- Links an air piston to a valve's closing plate and works two position switches. It strokes 5.2 mm.
- Heights from the plate's hub top, valve shut.
- Plate: M5 thread, 8.5 mm deep, below 0.
- Guide: 7 mm bore with an O-ring, from 5.2 to 32.
- Piston: its 7 mm socket, with an O-ring, ends at 36.6; a 5.1 mm hole goes on to 38.3, where a 2.5 mm thin M5 nut sits, tightened to 0.8 N m.
- Switches: buttons at 50.55 (to be pressed only when open) and 54.85 (only when shut). Each button ends 1.35 mm from the axis when free and 1.95 mm when pressed, with 0.2 mm of overtravel left.
- Cover: top at 60; the tip should stand out only when open.
- Pull up to 613 N. The stem must be held while the nut is turned.
- In air, greased; 1,500 a year.

A long, thin part with two threads and two cams is lathe work. Free-cutting 303 stainless suits it, since the stem runs in air and isn't welded.

The running diameter is ground to 6.92 mm, 0.08 mm under the guide. It ends at 36.6 in a shoulder that carries the piston, with a 1 mm lead-in for the seals. Everything above is 5 mm or less, so the piston passes over it.

Reliefs of 3.9 mm at both threads are the weakest sections that carry the pull: 613 N on 11.9 mm² is 51 MPa. Adding the nut's preload of about 800 N still gives only 118 MPa.

Above the nut come two flats, 4 mm apart, for a spanner. Then a 3.9 mm cam, a 2.4 mm waist and a 3.9 mm head, joined by ramps. The large diameter presses a button; the waist clears it by 0.15 mm. Each full diameter runs 0.2 mm past its button's centre, so the head's begins at 54.65 when shut. If it began 0.2 mm above the centre instead, the ramp's radius there would be only 1.83 mm; the button would stop up to 0.12 mm short of 1.95 mm, and the switch might not report the valve shut. As the valve opens, this button starts to come out after 0.2 mm of lift. The tip is 3.2 mm below the cover's top when shut and 2 mm above it when open.

The part in build123d (millimetres):

```python
"""Stem, valve shut. z = 0 lies 23.5 mm above the plate's hub top, from which the brief counts its heights."""

from math import radians, tan
from build123d import *

EDGE = 0.3
CHAMBER_DEPTH = 37.5
M5 = 5
CYLINDER_H = 23
STROKE = 5.2
FLOOR = 8.5
GUIDE_D = 7
LEAD_IN = 1
PLATE_H = 14
SEAT_Z = -CHAMBER_DEPTH
HUB_Z = SEAT_Z + PLATE_H
PISTON_T = 5.5
PISTON_Z = FLOOR + 0.8
SOCKET_DEPTH = 3.8
NUT_Z, NUT_H = PISTON_Z + PISTON_T, 2.5  # ISO 4035 M5
COVER_H = 13.5
POST_Z = 7
BOARD_T = 1.6
SWITCH_T = 2.7
BOARD_Z = CYLINDER_H + POST_Z - BOARD_T
OPEN_SWITCH_Z, SHUT_SWITCH_Z = BOARD_Z - SWITCH_T / 2, BOARD_Z + BOARD_T + SWITCH_T / 2
STEM_D, CAM_D, WAIST_D, CAM_ANGLE = GUIDE_D - 0.08, 3.9, 2.4, 30
FOOT_L, RELIEF_D, RELIEF_W, STEM_AF = 7, 3.9, 1.6, 4
SHOULDER_Z, FLATS_Z = PISTON_Z + SOCKET_DEPTH, NUT_Z + NUT_H + 0.2
THREAD_TOP = FLATS_Z + 2.5
CAM_Z, HEAD_Z = OPEN_SWITCH_Z - STROKE + 0.2, SHUT_SWITCH_Z - 0.2  # each runs 0.2 past its button's centre
CAM_RAMP = (CAM_D - WAIST_D) / 2 / tan(radians(CAM_ANGLE))
TIP_Z = CYLINDER_H + COVER_H + 2 - STROKE  # stands 2 proud when open
ON_BASE = (Align.CENTER, Align.CENTER, Align.MIN)


def turned(*points):
    """A solid of revolution about Z, from (diameter, z) corners."""
    with BuildPart() as solid:
        with BuildSketch(Plane.XZ):
            Polygon(*[(d / 2, z) for d, z in points], align=None)
        revolve(axis=Axis.Z)
    return solid.part


def tube(outer, inner, length):
    return turned((inner, 0), (outer, 0), (outer, length), (inner, length))


def stem_tip():
    """From the indicator's end over its head, the waist and the cam to the nut's thread."""
    return [(WAIST_D, TIP_Z), (CAM_D, TIP_Z - CAM_RAMP), (CAM_D, HEAD_Z), (WAIST_D, HEAD_Z - CAM_RAMP), (WAIST_D, CAM_Z + CAM_RAMP),
            (CAM_D, CAM_Z), (CAM_D, THREAD_TOP + (M5 - CAM_D) / 2), (M5, THREAD_TOP)]


def stem_shoulder():
    """The piston's shoulder, with a lead-in for the seals."""
    return [(STEM_D - 2 * EDGE, SHOULDER_Z), (STEM_D, SHOULDER_Z - LEAD_IN)]


foot = HUB_Z - FOOT_L
with BuildPart() as stem:
    add(turned((0, TIP_Z), (0, foot), (RELIEF_D, foot), (M5, foot + (M5 - RELIEF_D) / 2), (M5, HUB_Z), (STEM_D, HUB_Z),
               *reversed(stem_shoulder()), (M5, SHOULDER_Z), *reversed(stem_tip())))
    with Locations((0, 0, HUB_Z - RELIEF_W), (0, 0, SHOULDER_Z)):
        add(tube(STEM_D, RELIEF_D, RELIEF_W), mode=Mode.SUBTRACT)
    # Flats by which it is driven into the plate, and held while the nut is turned
    with Locations((0, 0, FLATS_Z)), GridLocations(STEM_AF + M5, 0, 2, 1):
        Box(M5, M5, CAM_Z - FLATS_Z, align=ON_BASE, mode=Mode.SUBTRACT)

result = stem.part
```
